A toy bus needs a last gear at each wheel that is also the wheel's axle. Lengths run outward from the inner face of the idler that drives it, in mm.

1. Idler: nylon, 31 teeth, module 0.4, 20°, shift −0.3, axis 11.4 away, from 0 to 2.8.
2. Inner bearing: bore 3.8 from −3.1 (closed end) to −0.15.
3. Outer bearing: bore 6.0 from 3.1 to 7.3, in a lid that is slipped over the axle last.
4. Wheel: its hub starts at 7.7 and has a hexagonal socket, 4.9 across flats, with its bottom at 11.9. A 2 × 6 tapping screw, its head seated at 13.1, holds the wheel on.
5. Loads: 50 N upward on the tyre at 11.3 when a child leans on the roof; 31 mN m from the motor.
6. The bearings are plastic and greased.

Quantity: 400,000 a year.

Gear, journals and wheel drive in one acetal moulding save a steel axle and a press fit at every wheel. The distance to the idler gives 2 × 11.4 / 0.4 − 31 = 26 teeth, shifted +0.3 to match.

The 50 N decides the thickness. In the middle of the outer bearing it bends the axle with 50 × (11.3 − 5.2) = 305 N mm. A 5.8 mm journal then sees about 16 MPa, low for acetal. The inner journal carries less and is 3.6 mm.

Beyond the outer journal, a hexagon of 4.85 mm across flats turns the wheel. Its corners stay within the journal's diameter, so the lid slips over it. The wheel seats on its end, and the screw bites 4.8 mm deep into a 1.6 mm pilot hole.

The tooth faces and a low collar leave 0.15 mm of end play on each side. A core hole from the inner end keeps the walls more even, against sinking.

The model, in FreeCAD:

```python
"""Axle gear. The last gear, with a journal on each side and the hexagon that drives the wheel."""

from math import acos, cos, degrees, pi, radians, sin, tan

import FreeCAD as App
import Part
from FreeCAD import Vector

DRAFT = 1  # degrees
TYRE_X = 22.4
STUB_END = 5.1
PILOT = 1.6
PILOT_DEEP = 5.4
CASE_X = 9.4  # the gear case's back, from the bus's middle
MODULE, BACKLASH = 0.4, 0.1
FINAL = 26
SHIFT, FINAL_SHIFT, LONG_TIP = 0.45, 0.3, 0.2  # in modules
CASE_WALL = 1.2
CASE_STEP = 1.9
FACE, FINAL_FACE, END_PLAY = 1.5, 2.8, 0.15
LAYER_GAP = 0.8  # between wheels that overlap: more than the end play and tilt of both
TIER = [CASE_WALL + LAYER_GAP / 2 + k * (FACE + LAYER_GAP) for k in range(3)]  # where the three layers of gears begin
JOURNAL_FOOT = CASE_STEP + CASE_WALL + 0.3
JOURNAL_IN = 3.6
JOURNAL_OUT = 5.8
HEX_AF = 4.8
BEARING_END = 13.5


def polar(r, angle, z=0):
    return Vector(r * cos(radians(angle)), r * sin(radians(angle)), z)


def turned(*profile):
    """A solid of revolution about z, from radii and heights."""
    points = [Vector(r, 0, z) for r, z in profile]
    face = Part.Face(Part.makePolygon(points + points[:1]))
    return face.revolve(Vector(0, 0, 0), Vector(0, 0, 1), 360)


def pilot(d, deep):
    """A screw's pilot hole with its lead-in and draft, from z = 0 down."""
    draft = deep / 2 * tan(radians(0.6))
    return turned((0, 0), (d / 2 + 0.25, 0), (d / 2 + draft, -0.25), (d / 2 - draft, -deep), (0, -deep))


def hexagon(across_flats, z):
    corners = [polar(across_flats / 2 / cos(radians(30)), 60 * k, z) for k in range(6)]
    return Part.makePolygon(corners + corners[:1])


def spur(teeth, shift):
    """A 20 degree involute outline with a tooth on +x. A shift of SHIFT would shorten the tips and one of -SHIFT
    would lengthen them, by LONG_TIP; this gear's shift does neither."""
    pitch = MODULE * teeth / 2
    base, tip = pitch * cos(radians(20)), pitch + MODULE * (1 + shift + {SHIFT: -LONG_TIP, -SHIFT: LONG_TIP}.get(shift, 0))
    root = tip - 2.25 * MODULE
    thick = MODULE * (pi / 2 + 2 * shift * tan(radians(20))) - BACKLASH / 2

    def flank(r, centre, side):
        angle = acos(min(base / r, 1))
        return polar(r, centre + side * degrees(thick / (2 * pitch) + tan(radians(20)) - radians(20) - tan(angle) + angle))

    start = max(base, root)
    outline = []
    for k in range(teeth):
        centre = 360 * k / teeth
        if start > root:
            outline.append(Part.LineSegment(flank(root, centre, -1), flank(start, centre, -1)))
        outline.append(Part.Arc(*[flank(r, centre, -1) for r in (start, (start + tip) / 2, tip)]))
        outline.append(Part.LineSegment(flank(tip, centre, -1), flank(tip, centre, 1)))
        outline.append(Part.Arc(*[flank(r, centre, 1) for r in (tip, (start + tip) / 2, start)]))
        if start > root:
            outline.append(Part.LineSegment(flank(start, centre, 1), flank(root, centre, 1)))
        outline.append(Part.LineSegment(flank(root, centre, 1), flank(root, centre + 360 / teeth, -1)))
    return Part.Face(Part.Wire([curve.toShape() for curve in outline]))


STUB_TIP = TYRE_X + STUB_END - CASE_X - TIER[2]

foot, shoulder, inner, outer = JOURNAL_FOOT - TIER[2], BEARING_END + 0.3 - TIER[2], JOURNAL_IN / 2, JOURNAL_OUT / 2
gear = spur(FINAL, FINAL_SHIFT).extrude(Vector(0, 0, FINAL_FACE))
journals = turned((0, foot), (inner - 0.3, foot), (inner, foot + 0.3), (inner, 0), (inner, FINAL_FACE), (outer + 0.8, FINAL_FACE), (outer + 0.8, FINAL_FACE + END_PLAY),
                  (outer, FINAL_FACE + END_PLAY), (outer, shoulder - 0.15), (outer - 0.15, shoulder), (0, shoulder))

taper = (STUB_TIP - shoulder) * tan(radians(DRAFT / 2))
stub = Part.makeLoft([hexagon(HEX_AF + 0.05, shoulder), hexagon(HEX_AF + 0.05 - 2 * taper, STUB_TIP)], True, True)
stub = stub.common(turned((0, shoulder), (outer, shoulder), (outer, STUB_TIP - 0.7), (outer - 0.7, STUB_TIP), (0, STUB_TIP)))

gear = gear.fuse(journals).removeSplitter()
gear = gear.fuse(stub).removeSplitter()
gear = gear.cut(pilot(PILOT, PILOT_DEEP + 0.6).translated(Vector(0, 0, STUB_TIP)))
core = STUB_TIP - PILOT_DEEP - 1.8
gear = gear.cut(turned((0, foot), (0.7, foot), (0.6, core), (0, core)))  # cored, for a more even wall

result = gear.removeSplitter()
Part.show(result)
```
